A light trolley castor has to roll quietly on tile and concrete. Its nylon wheel body is finished, and needs a tread.

Interfaces, from the wheel's axis and middle plane:
- Rim 95 mm in diameter and 26 mm wide.
- Round the rim runs a channel, 20 mm wide at its floor, which is 82.5 mm in diameter; its root radius is 1 mm, and its side walls open outwards by 1.5° each.

Requirements:
- Fitted diameter 125 mm, within 3 mm.
- No wider than the rim.
- Carry 883 N, and 180 N sideways, without leaving the rim.
- The nylon body must keep its shape.
- Wet floors, walking pace.
- 100,000 a year.

A hot mould could distort the nylon, so the tread is a separate ring of natural rubber, 85 Shore A, compression moulded and then stretched over the rim. The bore is 91.5 mm, so it stays stretched by 3.5 mm, or 3.8%.

A bead 6.25 mm deep locks it in the channel against side load. Stretching the bead by 4.4% narrows it by about half that, or 0.2 mm on each 10 mm half-width, so I mould it 0.2 mm a side wider than the channel.

The ring is 123.5 mm across as moulded and reaches about 126 mm on the rim. At 25.8 mm wide it stays just behind the rim's faces. The tread has two finely serrated bands with a 5.4 mm groove between them. The serrations run along the mould's pull; a split ring in the mould forms the groove.

The part in FreeCAD (millimetres):

```python
"""Tyre."""

from math import cos, radians, sin, tan

import FreeCAD as App
import Part
from FreeCAD import Vector

WHEEL_D, WHEEL_W = 125, 26
RIM_D = 95
RECESS_D = 76.5
WALL, DRAFT, ROOT_R = 3, 1.5, 1
CHANNEL_D = RECESS_D + 2 * WALL  # a channel round the rim keys the tyre
TYRE_D = WHEEL_D - 1.5  # as moulded: stretched on the rim it grows by 2.8
SIDEWALL_D, TYRE_EDGE_R = TYRE_D - 3.5, 2.5
TYRE_W = WHEEL_W - 0.2  # the sidewalls lie just behind the rim's faces
TYRE_STRETCH = 3.5  # on diameter, about 4%: bore and bead are drawn that much into the rim
BEAD_SPARE = 0.2  # a side: the bead narrows as it stretches, and must still fill the channel
BAND_SPAN, BAND_H, GROOVE_W, GROOVE_DEPTH = 15, 0.7, 5.4, 0.5
SERRATIONS, SERRATION_DEPTH = 270, 0.5


def circles(shape, radius):
    """The circular edges of the given radius."""
    return [
        edge
        for edge in shape.Edges
        if isinstance(edge.Curve, Part.Circle) and abs(edge.Curve.Radius - radius) < 1e-5
    ]


def tyre_body():
    """The tyre without the serrations on its bands."""
    crown, band, groove = TYRE_D / 2 - BAND_H, BAND_SPAN / 2, GROOVE_W / 2
    bore, bead = (RIM_D - TYRE_STRETCH) / 2, (CHANNEL_D - TYRE_STRETCH) / 2
    side = WHEEL_W / 2 - WALL + BEAD_SPARE
    lean = (RIM_D - CHANNEL_D) / 2 * tan(radians(DRAFT))
    half = [
        (crown - GROOVE_DEPTH, groove - 2 * GROOVE_DEPTH),
        (crown, groove),
        (crown, band),
        (SIDEWALL_D / 2, TYRE_W / 2),
        (bore, TYRE_W / 2),
        (bore, side + lean),
        (bead, side),
    ]
    section = half + [(x, -z) for x, z in reversed(half)]
    outline = Part.makePolygon([Vector(x, 0, z) for x, z in section + section[:1]])
    body = Part.Face(outline).revolve(Vector(0, 0, 0), Vector(0, 0, 1), 360)
    body = body.makeFillet(ROOT_R, circles(body, bead))
    return body.makeFillet(TYRE_EDGE_R, circles(body, SIDEWALL_D / 2))


pitch = 360 / SERRATIONS
tooth = [(TYRE_D / 2, -pitch / 6), (TYRE_D / 2, pitch / 6), (TYRE_D / 2 - SERRATION_DEPTH, pitch / 2)]
points = [
    Vector(r * cos(radians(n * pitch + turn)), r * sin(radians(n * pitch + turn)), 0)
    for n in range(SERRATIONS)
    for r, turn in tooth
]
band_w = (BAND_SPAN - GROOVE_W) / 2
serrated_band = Part.Face(Part.makePolygon(points + points[:1])).extrude(Vector(0, 0, band_w))
serrated_band = serrated_band.cut(Part.makeCylinder(RIM_D / 2, band_w))

tyre = tyre_body()
for z in (GROOVE_W / 2, -BAND_SPAN / 2):
    tyre = tyre.fuse(serrated_band.translated(Vector(0, 0, z)))

result = tyre.removeSplitter()
Part.show(result)
```
